Two bus duct housings slide together lengthwise, and this part guides and locks their left sides. It is fixed to one housing and slides into the other.

Take the other housing's middle bush as origin, y toward our own housing, x outward from the side walls' outer face. Both walls are recessed 66 high, z -33 to 33, under a rolled edge that stands out 13.5 above and 8.5 below. The other wall ends at y 10 and ours begins at y 30. Ours takes 4 mm rivets at y 60 and 105, z ±21.

The bushes are 8 in diameter and 2.2 long under a 14 mm flange. Those at z ±21 are fixed and must be entered endwise. The middle one is fitted afterwards and must stop a pull. A wrench needs room round a bolt at y -40, z -3.

While a section is being hung, the tie may carry half its 80 N weight. Stay within 20 mm of the wall. 2,000 a year, indoors.

The tie must slide freely, then lock. I make it a channel of 1.5 mm galvanised steel, 65.2 high, turret-punched and folded. It is 178 long, so it enters the other recess well before the bushes.

Four pressed bosses, 0.5 high, stand under the rivets. They hold the web off our wall, and so 0.5 off the other one too. The bushes' 2.2 shoulders leave 0.7 over the sheet, 0.2 of it outside the web. The lip stands 0.4 off the rolled edge and meets it before the web meets the wall, so the side play is 0.4 inward and 0.2 outward.

Two open slots, 9 wide with flared mouths, take the fixed bushes; their ends stop a push after 0.2. A closed 9 mm hole takes the middle bush and stops a pull after 0.5.

In front of the bushes the web is cut back for the wrench, and only its top strip, the upper flange and the lip run on. The flange's tip dips by 20 degrees to find its way under the rolled edge. The flange also carries three lanced tabs, a short bridge and a stamped line.

The part in build123d (millimetres):

```python
"""Left tie, in its own housing's place: x from the housing's middle, y away from the other housing, z up.
The brief's origin, the other housing's middle bush, lies at x -57.5, y -50, z 49, and outward is -x."""

from collections import namedtuple
from math import cos, isclose, radians, sin, tan
from build123d import *

Folded = namedtuple("Folded", "start heading thickness folds")
SHEET = 1.5
BEND_R = 1.5
BEND_OUT = BEND_R + SHEET
LENGTH = 288  # to the far end
WIDTH = 142
HEIGHT = 82
FOOT_Z = 8  # lower edge of the side walls, here called rails
TOP_Z = FOOT_Z + HEIGHT
WEB_X = 56  # inner face of the rails' webs
WEB_OUT = WEB_X + SHEET
RAIL_START = -20
SHEAR_GAP = 0.05  # beside a lanced tab or bridge
JOINT_Y = 238
JOINT_REACH = 90  # from y = 0 back to the joint bolt of the other housing, the section before
SECTION_PITCH = JOINT_Y + JOINT_REACH
ROLL_H = 8  # the hollow edges
HOOK_W = 4
BRIDGE_H = 2
SCORE_W, SCORE_H = 0.5, 0.2  # stamped lines
RIVET_ZS = (FOOT_Z + 20, TOP_Z - 20)
TIE_RIVET_YS = (10, 55)
RIVET_HOLE = 4.1
STUD_Y = 278
BUSH_D = 8
STOP_AT = (STUD_Y, sum(RIVET_ZS) / 2)
TIE_PLAY = 0.4  # in the rails' recess
TIE_Z = (FOOT_Z + ROLL_H + TIE_PLAY, TOP_Z - ROLL_H - TIE_PLAY)
TIE_END = 68
TIE_FOOT, TIE_LIP = 4, 4
BOSS_D, BOSS_H = 11, 0.5  # under the rivets; they give the ties side play on the rails of the section before
TIE_X = WEB_OUT + BOSS_H
TIE_FLAT_X = (TIE_X + BEND_OUT, WIDTH / 2 + TIE_PLAY - BEND_R)
TIE = Folded((TIE_FLAT_X[0] + TIE_FOOT, TIE_Z[0] + SHEET / 2), 180, SHEET, [
    TIE_FOOT, (-90, BEND_R), TIE_Z[1] - TIE_Z[0] - 2 * BEND_OUT, (-90, BEND_R), TIE_FLAT_X[1] - TIE_FLAT_X[0], (90, BEND_R), TIE_LIP])
TIE_LIP_END, TIE_LIP_TOP = RAIL_START - 1, TIE_Z[1] + BEND_R + TIE_LIP
LIP_LEAD_L, LIP_LEAD_H = 6, 3
TIE_HEEL = (LENGTH - SECTION_PITCH, TIE_Z[0] + BEND_OUT)  # the foot ends at the rails of the section before
TIE_TOE, TIE_NOSE = -60, -68  # the web is cut back for the joint's wrench
TIE_SLOT_L, TIE_SLOT_W, TIE_SLOT_Y = 25, 9, STUD_Y - SECTION_PITCH  # open slots, for the bushes on the studs
TIE_END_PLAY = 0.2  # until the slots' ends stop a push
TIE_SLOTS = [(TIE_SLOT_Y + TIE_END_PLAY + (BUSH_D - TIE_SLOT_L) / 2, z) for z in RIVET_ZS]
TIE_EYE_D, TIE_EYE = 9, (TIE_SLOT_Y, STOP_AT[1])  # round the stop screw's bush: it stops a pull after 0.5
TIE_LEAD, TIE_CHAMFER = 2, 3  # flare of their mouths, and lead-in at the web's tip
TIE_THROAT = RIVET_ZS[1] + TIE_SLOT_W / 2  # this edge rides on the upper bush
LEFT_TIE_TIP, LEFT_LIP_TIP, LEFT_TIP_X = -110, -101, (59.5, 68)
TIP_RELIEF, TIP_ANGLE = 1.5, 20  # the tip dips, to find its way under the rail's edge; that bend needs a relief
TIP_L = (LEFT_LIP_TIP - LEFT_TIE_TIP - TIP_RELIEF - BEND_OUT * sin(radians(TIP_ANGLE))) / cos(radians(TIP_ANGLE))
LEFT_TIP = Folded((LEFT_LIP_TIP, TIE_Z[1] - SHEET / 2), 180, SHEET, [TIP_RELIEF, (TIP_ANGLE, BEND_R), TIP_L])
LANCE_L, LANCE_W, LANCE_RISE, LANCE_X = 5, 5.5, 45, 65.5
LANCE_YS = [-80 + 12.5 * k for k in range(3)]
LEFT_BRIDGE_L, LEFT_BRIDGE_AT = 13, (65, -29.5)
TIE_SCORE_L, TIE_SCORE_AT = 5, (LANCE_X, -39.5)  # across the flange, in front of the bridge
LEFT_TIP_CHAMFER = 2


def across(y):
    """The plane of x and z at y; it extrudes toward -y, the other housing."""
    return Plane.XZ.offset(-y)


def sheet_section(plane, sheet):
    """The section of a folded sheet."""
    start, heading, thickness, folds = sheet
    here, way = Vector(*start), Vector(1, 0).rotate(Axis.Z, heading)
    left, sides = way.rotate(Axis.Z, 90), (thickness / 2, -thickness / 2)
    with BuildSketch(plane) as section:
        with BuildLine():
            Line(*[here + left * side for side in sides])
            for fold in folds:
                if isinstance(fold, tuple):
                    angle, radius = fold
                    centre = here + left * (radius + thickness / 2) * (1 if angle > 0 else -1)
                    for side in sides:
                        ThreePointArc(*[centre + (here + left * side - centre).rotate(Axis.Z, angle * part) for part in (0, 0.5, 1)])
                    here, way, left = centre + (here - centre).rotate(Axis.Z, angle), way.rotate(Axis.Z, angle), left.rotate(Axis.Z, angle)
                else:
                    for side in sides:
                        Line(here + left * side, here + left * side + way * fold)
                    here = here + way * fold
            Line(*[here + left * side for side in sides])
        make_face()
    return section.sketch


def patch(plane, us, vs, radius=0):
    """A rectangle between two values on each axis of the plane."""
    with BuildSketch(plane) as sketch:
        with Locations((sum(us) / 2, sum(vs) / 2)):
            Rectangle(abs(us[1] - us[0]), abs(vs[1] - vs[0]))
        if radius:
            fillet(sketch.vertices(), radius)
    return sketch.sketch


def outline(plane, corners):
    """A polygon, its corners counter-clockwise."""
    with BuildSketch(plane) as sketch:
        Polygon(*corners, align=None)
    return sketch.sketch


def about(middle, size):
    return middle - size / 2, middle + size / 2


def rivet_places(ys):
    return [(y, z) for y in ys for z in RIVET_ZS]


def bridge_section(x, y, top, length):
    """A strap, cut along both sides and pressed down on ramps of 45 degrees."""
    (y0, y1), lean = about(y, length), SHEET / 2 * tan(radians(22.5))
    low = top - BRIDGE_H
    return outline(Plane.YZ.offset(x), [
        (y0 - SHEET, top), (y0 - SHEET, top - SHEET), (y0 - lean, top - SHEET), (y0 + BRIDGE_H - lean, low - SHEET),
        (y1 - BRIDGE_H + lean, low - SHEET), (y1 + lean, top - SHEET), (y1 + SHEET, top - SHEET), (y1 + SHEET, top),
        (y1 - lean, top), (y1 - BRIDGE_H - lean, low), (y0 + BRIDGE_H + lean, low), (y0 + lean, top)])


def emboss(plane, diameter, height):
    """The cone that a round emboss raises on the plane; the same cone is missing one thickness lower."""
    with BuildPart() as cone:
        with Locations(plane):
            Cone(diameter / 2 + height, diameter / 2, height, align=(Align.CENTER, Align.CENTER, Align.MIN))
    return cone.part


def tie_front(web_tip):
    """The web's front edge in y and z, from the heel up: the flared mouths of both slots, and the chamfered tip."""
    (low, high), sill = about(RIVET_ZS[0], TIE_SLOT_W), TIE_THROAT - TIE_SLOT_W
    run = 1.5 * TIE_LEAD
    return [TIE_HEEL, (TIE_TOE, TIE_HEEL[1]), (TIE_TOE, low - TIE_LEAD), (TIE_TOE + run, low), (TIE_TOE + run, high), (TIE_TOE, high + TIE_LEAD),
            (TIE_NOSE, sill - TIE_LEAD), (TIE_NOSE + run, sill), (TIE_NOSE + run, TIE_THROAT), (web_tip + TIE_CHAMFER, TIE_THROAT), (web_tip, TIE_THROAT + TIE_CHAMFER)]


def tie_blank(tip, web_tip):
    """The lipped channel that the tie is cut from, drawn on the right side; the last step mirrors it to the left."""
    front, beyond = tie_front(web_tip), tip - SHEET
    with BuildPart() as tie:
        extrude(sheet_section(across(TIE_END), TIE), TIE_END - tip, dir=(0, -1, 0))
        extrude(patch(Plane.XY, (TIE_FLAT_X[1], WIDTH), (TIE_LIP_END, TIE_END)), TOP_Z, mode=Mode.SUBTRACT)
        for y, z in rivet_places(TIE_RIVET_YS):
            boss = Plane((TIE_X, y, z), z_dir=(-1, 0, 0))
            add(emboss(boss, BOSS_D, BOSS_H))
            add(emboss(boss.offset(-SHEET), BOSS_D, BOSS_H), mode=Mode.SUBTRACT)
        with BuildSketch(Plane.YZ):
            Polygon((beyond, 0), (TIE_HEEL[0], 0), *front, (beyond, front[-1][1]), align=None)
            with Locations((tip, TIE_LIP_TOP)):
                Polygon((0, 0), (0, -LIP_LEAD_H), (LIP_LEAD_L, 0), align=None)
            with Locations(*rivet_places(TIE_RIVET_YS)):
                Circle(RIVET_HOLE / 2)
            with Locations(*TIE_SLOTS):
                SlotOverall(TIE_SLOT_L, TIE_SLOT_W)
            with Locations(TIE_EYE):
                Circle(TIE_EYE_D / 2)
        extrude(amount=WIDTH, mode=Mode.SUBTRACT)
    return tie.part


flange = Plane.XY.offset(TIE_Z[1] - SHEET)
root, lean = LANCE_X - LANCE_L / 2, SHEET / 2 * tan(radians(LANCE_RISE / 2))
slope = Vector(1, 0).rotate(Axis.Z, -LANCE_RISE)
upper, lower = Vector(root + lean, TIE_Z[1]), Vector(root - lean, TIE_Z[1] - SHEET)
tab = [upper - Vector(SHEET, 0), (upper.X - SHEET, lower.Y), lower, lower + slope * (LANCE_L - lean), upper + slope * (LANCE_L + lean), upper]
with BuildPart() as tie:
    add(tie_blank(LEFT_LIP_TIP, LEFT_LIP_TIP))
    # Tip, relieved from the web's bend
    extrude(sheet_section(Plane.YZ.offset(LEFT_TIP_X[0]), LEFT_TIP), TIE_FLAT_X[1] - LEFT_TIP_X[0], dir=(1, 0, 0))
    extrude(patch(Plane.XY, (0, TIE_FLAT_X[0]), (LEFT_LIP_TIP - TIP_RELIEF, LEFT_LIP_TIP)), TOP_Z, mode=Mode.SUBTRACT)
    extrude(outline(Plane.XY, [(LEFT_TIP_X[1], LEFT_TIE_TIP), (WIDTH, LEFT_TIE_TIP), (WIDTH, LEFT_LIP_TIP), (TIE_FLAT_X[1], LEFT_LIP_TIP)]), TOP_Z, mode=Mode.SUBTRACT)
    corners = tie.edges().filter_by(lambda edge: isclose(edge.length, SHEET))
    chamfer(corners.sort_by_distance((LEFT_TIP_X[0], LEFT_TIE_TIP, TIE_Z[1]))[0], LEFT_TIP_CHAMFER)
    extrude(patch(flange.offset(SHEET), about(TIE_SCORE_AT[0], TIE_SCORE_L), about(TIE_SCORE_AT[1], SCORE_W)), -SCORE_H, mode=Mode.SUBTRACT)
    for y in LANCE_YS:
        extrude(patch(flange, about(LANCE_X, LANCE_L), about(y, LANCE_W)), SHEET, mode=Mode.SUBTRACT)
        extrude(outline(across(y), tab), LANCE_W / 2 - SHEAR_GAP, both=True)
    extrude(patch(flange, about(LEFT_BRIDGE_AT[0], HOOK_W), about(LEFT_BRIDGE_AT[1], LEFT_BRIDGE_L)), SHEET, mode=Mode.SUBTRACT)
    extrude(bridge_section(*LEFT_BRIDGE_AT, TIE_Z[1], LEFT_BRIDGE_L), HOOK_W / 2 - SHEAR_GAP, both=True)
    mirror(about=Plane.YZ, mode=Mode.REPLACE)

result = tie.part
```
